This part closes the inner end of a wheel hub and carries the bearing that alone locates the wheel along its fixed axle. Distances run outward from the axle bracket's face.

- Axle: 25 mm collar from 0 to 9 mm, where a 25 × 35 × 7 shaft seal runs; 20 mm shoulder to 11.
- Bearing: 6202, 15 × 35 × 11, against that shoulder, from 11 to 22.
- Motor shell: turns with the cover. Its end face is at 13, bore 72, outside 88, with six M4 threads on an 80 mm circle.
- Brake: fixed, 58 mm across, starts at 28. Its neck, 20 mm across, reaches back to the bearing.

The bearing takes 240 N radially and 100 N along the axle, either way. Floors are wet and the hub must stay dry inside. Two per robot, 20 a year.

Bearing, seal and shell must run true to each other, so this is a turned part, in 6061 with a black powder coat on the outside only. Both seats, the groove, the spigot and the flange's face to the shell are masked: a coat of just 0.06 mm would close the bearing's seat by 0.12 mm and make the spigot 72.08 mm, too big for the shell.

The wheel is pushed both ways along the axle, so the bearing is trapped: a shoulder with a 30 mm bore on one side, and a groove for a 35 mm bore circlip on the other, starting at 22 mm. The seat is 34.99 mm, a light press. The same shoulder backs the seal, whose 35 mm seat runs from 2 to 9 mm and leaves 2 mm to the bracket.

An 88 mm flange, 5 mm thick, meets the shell's face. Its spigot is 71.96 mm across and 2 mm high, so the spigot centres the cover and the screws don't have to. Six 4.5 mm holes match the threads. The spigot has 0.04 mm of play and doesn't keep water out, so the joint gets liquid gasket at assembly.

The 46 mm boss leaves 5.5 mm of wall round the bearing and 4.5 at the groove. It ends at 27 mm, 1 mm short of the brake.

The model, in OpenSCAD:

```openscad
// Side cover.

$fn = 180;

CLEAR_M4 = 4.5;  // ISO 273 medium
BEARING_6202 = [15, 35, 11];
BORE_CIRCLIP = [37, 1.5];  // DIN 472 for a bore of 35: groove, thickness
SEAT = 0.01;
PLAY = 0.04;  // spigots, off the shaft
LEAD_IN = 0.5;
HUB_D = 88;
HUB_BORE = 72;
HUB_PCD = 80;
SPIGOT_L = 2;
COVER_BOSS_D = 46;
COVER_Z = 2;
COVER_FLANGE = 8;
SHELL_Z = 13;
COVER_END = 27;
COVER_SCREWS = 6;
COLLAR_L = 11;
// shaft seals 25 x 35 x 7, and the bore behind each
SEAL_D = 35;
SEAL_W = 7;
SEAL_BACK = 30;
eps = 0.01;

function toward(a, b, d) = a + d * (b - a) / norm(b - a);

// Half the section of a round piece, from corners [diameter, z] or [diameter, z, chamfer].
module section(corners) {
    n = len(corners);
    pts = [for (c = corners) [c[0] / 2, c[1]]];
    polygon([
        for (i = [0 : n - 1])
            each len(corners[i]) > 2
                ? [toward(pts[i], pts[(i + n - 1) % n], corners[i][2]),
                   toward(pts[i], pts[(i + 1) % n], corners[i][2])]
                : [pts[i]]
    ]);
}

COVER_GROOVE = [for (k = [0, BORE_CIRCLIP[1] + 0.1]) COLLAR_L + BEARING_6202[2] + k];

// The 6202 lies between a shoulder and a circlip, and alone places the wheel along its axle.
module side_cover_section() {
    od = BEARING_6202[1] - SEAT;
    groove = BORE_CIRCLIP[0];
    section([
        [SEAL_D, COVER_Z, LEAD_IN],
        [COVER_BOSS_D, COVER_Z, 1],
        [COVER_BOSS_D, COVER_FLANGE],
        [HUB_D, COVER_FLANGE, 1],
        [HUB_D, SHELL_Z],
        [HUB_BORE - PLAY, SHELL_Z],
        [HUB_BORE - PLAY, SHELL_Z + SPIGOT_L, LEAD_IN],
        [COVER_BOSS_D, SHELL_Z + SPIGOT_L],
        [COVER_BOSS_D, COVER_END, LEAD_IN],
        [od, COVER_END, LEAD_IN],
        [od, COVER_GROOVE[1]],
        [groove, COVER_GROOVE[1]],
        [groove, COVER_GROOVE[0]],
        [od, COVER_GROOVE[0]],
        [od, COLLAR_L],
        [SEAL_BACK, COLLAR_L],
        [SEAL_BACK, COVER_Z + SEAL_W],
        [SEAL_D, COVER_Z + SEAL_W]
    ]);
}

module cover() {
    difference() {
        rotate_extrude() side_cover_section();
        for (i = [0 : COVER_SCREWS - 1])
            rotate([0, 0, i * 360 / COVER_SCREWS])
                translate([HUB_PCD / 2, 0, COVER_FLANGE - eps])
                    cylinder(d = CLEAR_M4, h = SHELL_Z - COVER_FLANGE + 2 * eps);
    }
}

cover();
```
